- Joins a small lander's upright pressure vessel to the beam that carries it.
- Datum in plan: middle of the beam's back face, which is 25 mm wide. The vessel's axis lies 127 mm out from that face and 89.5 mm to one side. Its outside radius is 133 mm.
- Datum in height: start of the vessel's straight wall, z = 0. The wall runs up to a flange at z = 242; down to z = -3 it departs from upright by less than 0.1 mm. The beam covers this whole range.
- Load: vessel and contents, about 22 kg, at 60 g downward: 13 kN at the vessel's axis.
- The vessel's wall is only 6 mm thick.
- Later 460 °C and 92 bar all round.
- Three a year.

The 13 kN acts about 156 mm from the beam, a moment of 2.0 kN·m. Height resists it best, so the web is 240 mm high, from z = -3 to 237, almost the whole straight wall. At 10 mm thick it bends to 6 × 2.0 × 10⁶ / (10 × 240²) = 21 MPa. At 100 mm high it would reach about 120 MPa and load the thin vessel over a much shorter seam.

It points straight at the vessel's axis, so the weight acts in its plane and does not twist it. It starts 2 mm from the middle of the beam's face, on the side away from the vessel, which puts it 35.8 degrees off square to the beam. The root is mitred to that angle, and the centre line is 23.5 mm long. The other end stays square: across 10 mm the vessel's curve leaves a gap of only 0.1 mm, which the weld fills.

Titanium grade 2 flat bar, sawn, is enough.

The part in FreeCAD (millimetres):

```python
"""Vessel web. Origin: middle of its root, at the lower edge, which is z = -3 in the brief; x runs toward the vessel's axis, z up."""

import FreeCAD as App
import Part
from FreeCAD import Vector
from math import atan2, degrees, radians, tan

FRAME_CORNER = (378, -186)
WIDE_END = 379
TAPER = 10
RAIL_D = 20
VESSEL_HEAD = (133, 92, 15, 65)
RIB_Y = 93
BEAM, WEB_ROOT = (22, 25), (2, 12)  # the beam's depth and width; how far from the middle of its back face this web starts (the 12 is not used here)
VESSEL_WEB = (10, 730, 970)
VESSEL_Y = WIDE_END / 2 * tan(radians(45 - TAPER / 2))  # the vessel's axis: as far from the wide end of the lander's frame as from both its long sides
KEEL = App.Placement(Vector(*FRAME_CORNER, 0), App.Rotation(Vector(0, 0, 1), TAPER)) * App.Placement(Vector(WIDE_END / 2, 0, 0), App.Rotation())  # middle of the frame's wide end, turned by the taper
BEAM_X = FRAME_CORNER[0] + RAIL_D / 2


def outline(points):
    corners = [Vector(x, y, 0) for x, y in points]
    return Part.Face(Part.makePolygon(corners + corners[:1]))


def web_run(root, face, centre_y, r):
    """From a root on the beam's face of that heading, square on to a shell: length, and the bevel at the root."""
    run = KEEL.multVec(Vector(0, centre_y, 0)) - Vector(*root, 0)
    angle = degrees(atan2(run.y, run.x))
    return run.Length - r, angle - face


VESSEL_RUN = web_run((BEAM_X + BEAM[0], RIB_Y + WEB_ROOT[0]), 0, VESSEL_Y, VESSEL_HEAD[0])
size = VESSEL_WEB

t, (length, bevel) = size[0] / 2, VESSEL_RUN
strip = outline([(-t * tan(radians(bevel)), -t), (length, -t), (length, t), (t * tan(radians(bevel)), t)]).extrude(Vector(0, 0, size[2] - size[1]))

result = strip
Part.show(result)
```
